Please design the belt wheel that drives the outermost of several nested shafts in a robot forearm. It rides on another shaft that turns at its own speed inside it.

From the rear face of the belt track: the belt is HTD 8M, 12 mm wide, from 2 to 14, on 42 teeth. One ball bearing, 60 x 78 x 10, sits between the inner shaft and our wheel from 3 to 13. In front of it the inner shaft is 58 mm thick. Our drive tube begins at 82; its end is ground to 69.8 mm outside over 38 mm, and its bore is honed to 62.04 mm. During assembly a bearing ring of 62 mm outside diameter has to pass right through the wheel.

Another wheel turns 1.5 mm behind ours. In front there is room up to 116 mm diameter. Torque peaks at 35 N m, speed at 2,000 rpm, with no oil. Yearly need: six.

With only one bearing in the wheel, the belt should pull straight over it. Belt and bearing both have their middle at 8 mm, so the peak pull of 35 / 0.0535 = 650 N does not tilt the wheel. The bearing's seat is therefore bored into the track itself: 78.03 mm, 13 deep, with 10 mm of steel left under the belt grooves. The thin ring slips in with retaining compound and keeps its clearance.

From there the bore steps to 72 and then 62.2 mm, which lets the 62 mm ring through and clears the inner shaft by 2.1 mm. At 82 mm a socket of 69.76 mm, 36 deep, is shrunk on the tube. Its 0.04 mm interference gives about 8.6 MPa and holds some 280 N m, eight times the peak. It also draws the tube's bore in by 0.024 mm, to 62.016 mm, which the 62 mm ring still passes. An 84 mm sleeve round it leaves a 7 mm wall.

It is turned from 42CrMo4 hollow bar, which saves boring out the middle. The 42 grooves are milled, and both fitted bores are ground.

The part in build123d (millimetres):

```python
"""A4 wheel."""

from collections import namedtuple
from build123d import *

PLAY = 0.1  # running clearance inside bought units
TIGHT = 0.04  # interference of shrunk seats
LEAD_IN = 0.6
REGISTER = 0.02  # registers are this much wider than their spigots' nominal size, H7
SLIP, RING_TIGHT = 0.03, 0.01  # play of keyed hubs; grip of a seat on a bearing's outer ring, M7
THRUST_H = 100
THRUST_THROAT, THRUST_MOUTH = 98, (112, THRUST_H - 65)  # the housing's bore under the bearing; its bore and depth above it
Motor = namedtuple("Motor", "square flange spigot circle screw hole shaft length key stator brake cap")
SMALL = Motor(144, 14, 130, 165, 10, 12, 32, 58, 10, 110, 40, 35)  # IEC flange FF165, shaft end 32 k6 x 58
Reducer = namedtuple("Reducer", "flange thick spigot back nose out face circle count screw out_circle out_screw ratio bearing", defaults=[None])  # bearing: bore, outside and width of the two main bearings
R4 = Reducer(226, 26, 176, 70, 28, 160, 38, 202, 12, 10, 112, 10, 141)
R6 = Reducer(180, 38, 134, 60, 38, 116, 46, 158, 12, 8, 80, 10, 141)
BRACKET_FACE = 310
BRACKET_T = 30
LUG_FACE = 42
HORN_SEAT = 62
SPACER_T = 2
FORE_FRONT = 560
BARREL_END = 915
A4_FACE = 1100
A4_FLOOR = 77
WHEEL_TEETH = 42
WHEEL_OD = 105.6
TOOTH_W = 16
GROOVE = (5.4, 3.5)
A5_SOCKET, A4_SOCKET, SOCKET_L = 73.5, 82, 36  # where each tube starts in its wheel
A4_TUBE, A5_TUBE = (70, 4, 1142), (50, 4, 1344)  # diameter, wall, length; all three shafts end 2 short of the floors of their sockets in the wrist
TUBE_GRIND = 0.2
HEX_AF = 18
GUIDE_SHOULDER = 14
COUPLING_L, COUPLING_GAP = 80, 6
CROSS_SEAT, GUIDE_SEAT = 20.01, 25.01  # k5, for 6004 and 61905 bearings
THIN_JOURNAL, THIN_SEAT = 59.97, 78.03  # the thin 61812 bearings keep their clearance: they slip in, with retaining compound
BEARINGS = {"61812": (60, 78, 10), "6012": (60, 95, 18), "6004": (20, 42, 12), "61905": (25, 42, 9), "6710": (50, 62, 6), "5010": (50, 80, 40), "Thrust": (60, 110, 45)}
HEAD_PLATE_T = 20
DOCKING_PINS = {"Tall docking pin": 245, "Short docking pin": 205}  # heights


def steps(z, *lands):
    """A turned contour (r, z) from z on, through lands of (diameter, length)."""
    points = []
    for d, length in lands:
        points += [(d / 2, z), (d / 2, z + length)]
        z += length
    return points


A4_SEAT, A5_SEAT = A4_TUBE[0] - TUBE_GRIND, A5_TUBE[0] - TUBE_GRIND
BARREL = BARREL_END - FORE_FRONT
PIN_D = 49.97
LUG_T = LUG_FACE + 4
HORN_GRIP, HORN_PIN_END = BEARINGS["5010"][2] + SPACER_T, HORN_SEAT - 2
SEATS = {size: big - RING_TIGHT for size, (_, big, _) in BEARINGS.items()} | {"61812": THIN_SEAT, "6004": 42 + SLIP}
TURNED = {
    "Thrust housing": (steps(0, (240, 25), (170, THRUST_H - 25)), steps(0, (THRUST_THROAT, 20), (SEATS["Thrust"], 45), THRUST_MOUTH)),
    "Thrust ring": (steps(0, (THRUST_MOUTH[0] - PLAY, THRUST_MOUTH[1] + RING_TIGHT)), steps(0, (THRUST_THROAT, THRUST_MOUTH[1] + RING_TIGHT))),
    "Trunnion pin": (steps(-LUG_T, (PIN_D, LUG_T + BRACKET_FACE + BRACKET_T - LUG_FACE + 0.5), (72, 8)), []),
    "Horn pin": (steps(-HORN_GRIP - 8, (62, 8), (PIN_D, HORN_GRIP + HORN_PIN_END)), []),
    "Guide bush": (steps(0, (38, GUIDE_SHOULDER - 2), (29, 2), (GUIDE_SEAT, 10)), steps(0, (HEX_AF, 24))),
    "Extension": (steps(0, (244, 22)) + [(100, 22), (100, 60), (104, BARREL - 60), (106, BARREL - 30), (106, BARREL)] + steps(BARREL, (109.95, 4)),
                  [(80, 0), (80, BARREL - 75), (48, BARREL - 35), (48, BARREL + 4)]),
    "A4 housing": ([(106, 0), (113, 14), (113, A4_FACE - BARREL_END)], steps(0, (110, A4_FLOOR), (168, 105 - A4_FLOOR), (R4.spigot, A4_FACE - BARREL_END - 105))),
    "A5 wheel": (steps(-11.5, (THIN_JOURNAL, 10), (65, 1.5), (WHEEL_OD, TOOTH_W), (65, 4.5), (THIN_JOURNAL, 10), (58, A5_SOCKET + SOCKET_L - 30.5)),
                 steps(-11.5, (48, A5_SOCKET - 0.5)) + steps(A5_SOCKET - 3, (42.2, 3), (A5_SEAT - TIGHT, SOCKET_L))),  # its funnel leads the A6 shaft's bearings into the tube
    "A4 wheel": (steps(0, (WHEEL_OD, TOOTH_W), (84, A4_SOCKET + SOCKET_L - TOOTH_W)), steps(0, (THIN_SEAT, 13), (72, 3), (62.2, A4_SOCKET - 16), (A4_SEAT - TIGHT, SOCKET_L))),
    "Coupling": (steps(0, (46, COUPLING_L)), steps(0, (SMALL.shaft + SLIP, SMALL.length - COUPLING_GAP), (HEX_AF, COUPLING_L + COUPLING_GAP - SMALL.length))),
    "Wrist trunnion": (steps(59, (THIN_JOURNAL, 18), (68, 4), (99.96, 19), (136, 12)), steps(59, (36, 41), (SEATS["6004"], 12))),
    "Cross shaft": (steps(15, (CROSS_SEAT, 20), (24, 65), (CROSS_SEAT, 43)), []),
    "Tool flange": (steps(0, (130, 33), (200, 25)), steps(0, (R6.out + REGISTER, 4), (40, 26), (100, 28))),  # ISO 9409-1-160-11-M12: centring bore 100 H7, pin hole 12 H7
    "Nose": (steps(0, (116, 10), (76, 36)) + [(22, 58), (22, 62)], [(23, 0), (23, 42), (14, 52), (14, 62)]),
    **{name: ([(24, 0), (24, 40), (47, h - 110), (47, h - 55), (20, h)], []) for name, h in DOCKING_PINS.items()},
    "Centring plug": (steps(0, (50 + TIGHT, HEAD_PLATE_T - 1), (99.97, 8)), []),
}
CUT = Mode.SUBTRACT
SIDE = Rot(90, 0, 0)


def outline(points, radius=0, mode=Mode.ADD):
    """A polygon in the open sketch, its corners rounded; radius may give one for each corner."""
    area = sum(a[0] * b[1] - a[1] * b[0] for a, b in zip(points, points[1:] + points[:1]))
    face = Face(Wire.make_polygon(points if area > 0 else points[::-1]))
    if isinstance(radius, tuple):
        for corner, r in zip(points, radius):
            face = face.fillet_2d(r, face.vertices().sort_by_distance(corner)[:1])
    elif radius:
        face = face.fillet_2d(radius, face.vertices())
    add(face, mode=mode)


def spin(points, at=Location(), mode=Mode.ADD, radius=0):
    """Revolves a closed section (r, z) about the Z axis of at."""
    with BuildSketch(Plane(at * SIDE), mode=Mode.PRIVATE) as sketch:
        outline(points, radius)
    revolve(sketch.sketch, Axis(at.position, Plane(at).z_dir), mode=mode)


def broken(contour, side):
    """A turned contour with a lead-in on each outside corner; side is 1 for the outer contour and -1 for a bore."""
    if not contour:
        return []
    ends = [(contour[0][0] - side * 9, contour[0][1]), *contour, (contour[-1][0] - side * 9, contour[-1][1])]
    out = []
    for a, b, c in zip(ends, ends[1:], ends[2:]):
        u, v = Vector(b) - Vector(a), Vector(c) - Vector(b)
        if min(u.length, v.length) > 1.5 and side * u.normalized().cross(v.normalized()).Z > 0.99:
            out += [tuple(Vector(b) - u.normalized() * LEAD_IN)[:2], tuple(Vector(b) + v.normalized() * LEAD_IN)[:2]]
        else:
            out.append(b)
    return out


def blank(name):
    outer, inner = TURNED[name]
    spin(broken(outer, 1) + (broken(inner, -1) or [(0, outer[0][1]), (0, outer[-1][1])])[::-1])


name = "A4 wheel"

with BuildPart() as part:
    blank(name)
    with BuildSketch():  # the teeth's tips are only deburred
        with PolarLocations(WHEEL_OD / 2, WHEEL_TEETH):
            SlotOverall(2 * GROOVE[1], GROOVE[0])
    extrude(amount=TOOTH_W, mode=CUT)

result = part.part
```
